- Job: front upper rail of a welded floor stand that carries a moulding robot.
- Datum: middle of the stand's length, floor level.
- Above: a 30 mm steel deck, underside at 550 mm, reaching from the left end (-635) to +211.
- Below: two legs and a middle strut, each 40 mm square, centred at -615, +615 and 0, with their tops at 510 mm. The legs stand on the floor; the strut stands on a 40 mm square lower rail that spans between the legs, its underside 90 mm above the floor.
- Behind: three 40 mm square ties butt against it at the same three places.
- The stand is 1270 mm long overall, and the rail closes its front edge.
- Load: 4.7 kN with the robot's arms stretched forward, spread over the bay between left leg and strut.
- Indoors.
- 300 a year.

The gap between leg tops and deck is 40 mm, and legs and ties are 40 square. A 40 x 40 square tube therefore meets every neighbour flush and needs only straight cuts. It runs the full 1270 mm over the legs, so they carry it in compression and the welds only hold it in place.

The loaded bay is 615 mm between centres. The strut gives, because the lower rail bends under it, so the sum counts on neither strut nor deck. The rail then spans 1230 mm from leg to leg, simply supported, with the load on its left half, and the greatest bending moment is 4700 x 0.615 x 9 / 32 = 813 N m. A 3 mm wall gives a section modulus of about 4,860 mm³, so the stress is 167 MPa. Mild steel S235 yields at 235 MPa, 1.4 times as much, and welds readily.

The piece is sawn to length and has no holes.

CAD program (build123d, mm):

```python
"""Stand top rail. It is drawn along z, which points to the stand's right; the origin is the rail's centre, 530 mm above the floor."""

import math
from build123d import *

RIGHT = (1, 0, 0)
BACK = (0, 1, 0)
UP = (0, 0, 1)
CUT = Mode.SUBTRACT


def pm(half, about=0):
    """Two values, half to each side."""
    return about - half, about + half


TUBE, TUBE_WALL, TUBE_R = 40, 3, 4
STAND_L = 1270


def outline(corners):
    """A face through corners (u, v) or (u, v, radius)."""
    points, turns = [Vector(c[0], c[1]) for c in corners], []
    for k, corner in enumerate(corners):
        here, radius = points[k], corner[2] if len(corner) > 2 else 0
        back, on = (points[k - 1] - here).normalized(), (points[(k + 1) % len(points)] - here).normalized()
        half = math.radians(back.get_angle(on)) / 2
        turns.append([here + back * (radius / math.tan(half)), here + (back + on).normalized() * (radius / math.sin(half) - radius),
                      here + on * (radius / math.tan(half))] if radius else [here])
    edges = []
    for turn, following in zip(turns, turns[1:] + turns[:1]):
        if len(turn) == 3:
            edges.append(Edge.make_three_point_arc(*turn))
        if (turn[-1] - following[0]).length > 1e-6:
            edges.append(Edge.make_line(turn[-1], following[0]))
    return Face(Wire(edges))


def oblong(u, v, radius=0):
    return [(u[0], v[0], radius), (u[1], v[0], radius), (u[1], v[1], radius), (u[0], v[1], radius)]


def prism(axis, corners, span, mode=Mode.ADD):
    """An outline extruded along an axis. Its corners are (y, z) along x, (x, z) along y and (x, y) along z."""
    plane, way = {"x": (Plane.YZ, RIGHT), "y": (Plane.XZ, BACK), "z": (Plane.XY, UP)}[axis]
    sketch = corners if isinstance(corners, Face) else outline(corners)
    extrude(Pos(Vector(way) * span[0]) * (plane * sketch), amount=span[1] - span[0], dir=way, mode=mode)


length = STAND_L

with BuildPart() as tube:
    prism("z", oblong(pm(TUBE / 2), pm(TUBE / 2), TUBE_R), pm(length / 2))
    prism("z", oblong(pm(TUBE / 2 - TUBE_WALL), pm(TUBE / 2 - TUBE_WALL), TUBE_R - TUBE_WALL), pm(length / 2), CUT)

result = tube.part
```
